At peak thrust, each landing leg of this cargo drone pushes up under the hub with about 22 kN. The hub's floor there is only 4 mm aluminium plate. Design the piece above the floor that carries this push to the two nearest arm clamps.

Take the floor's top face, midway between two M8 bolts, as datum. The bolts stand 31 mm to either side and go down into the fitting on the leg's top. The clamps lie left and right, turned 22.5°. Each has a notch 20 mm high, open toward the middle, whose roof takes the load from about 118 to 135 mm out. A wall's lip stands 8.5 mm outboard of the bolt line, and a circuit board ends 22.5 mm inboard of it. The hub is 98 mm high inside. Yearly need: 96, where rain can splash in.

This is a short beam pushed up in the middle and held down at its ends. Each end takes 11 kN about 127 mm out, so the moment at the bolts is 11 kN × 96 mm = 1.06 kN m.

The lip outboard limits a beam centred on its bolts to 16 mm of thickness, so the strength has to come from height. At 50 mm high, and with the 9 mm bolt holes taken off, the section modulus is 7 × 50² / 6 = 2,917 mm³ and the stress 362 MPa. 6061 would yield at that, so the beam is milled from 7075-T6.

The moment falls toward the ends, and the top slopes down with it from 50 mm out. By 112 mm it is 20 mm high, just before the clamps begin, and it fits under the notch roofs. The beam is 267 mm long, which stops it short of the notches' inner walls. Radii of 7.5 mm ease the changes of slope.

The model, in CadQuery:

```python
"""Leg bearer."""

import cadquery as cq

CLEAR = {4: 4.5, 5: 5.5, 6: 6.6, 8: 9}
BEARER_T = 16
BEARER_H = 50
BEARER_CROWN = 50
BEARER_HALF, BEARER_NECK, BEARER_END_H, BEARER_BLEND = 133.5, 112, 20, 7.5
TOP_SCREW_Y = 31

side = [(BEARER_HALF, 0), (BEARER_HALF, BEARER_END_H), (BEARER_NECK, BEARER_END_H), (BEARER_CROWN, BEARER_H)]
bearer = (
    cq.Workplane("YZ")
    .polyline(side + [(-y, z) for y, z in side[::-1]])
    .close()
    .extrude(BEARER_T / 2, both=True)
    .edges("|X")
    .edges("not(<Y or >Y)")
    .fillet(BEARER_BLEND)
    .copyWorkplane(cq.Workplane("XY", origin=(0, 0, BEARER_H)))
    .pushPoints([(0, way * TOP_SCREW_Y) for way in (-1, 1)])
    .hole(CLEAR[8])
)

result = bearer
```
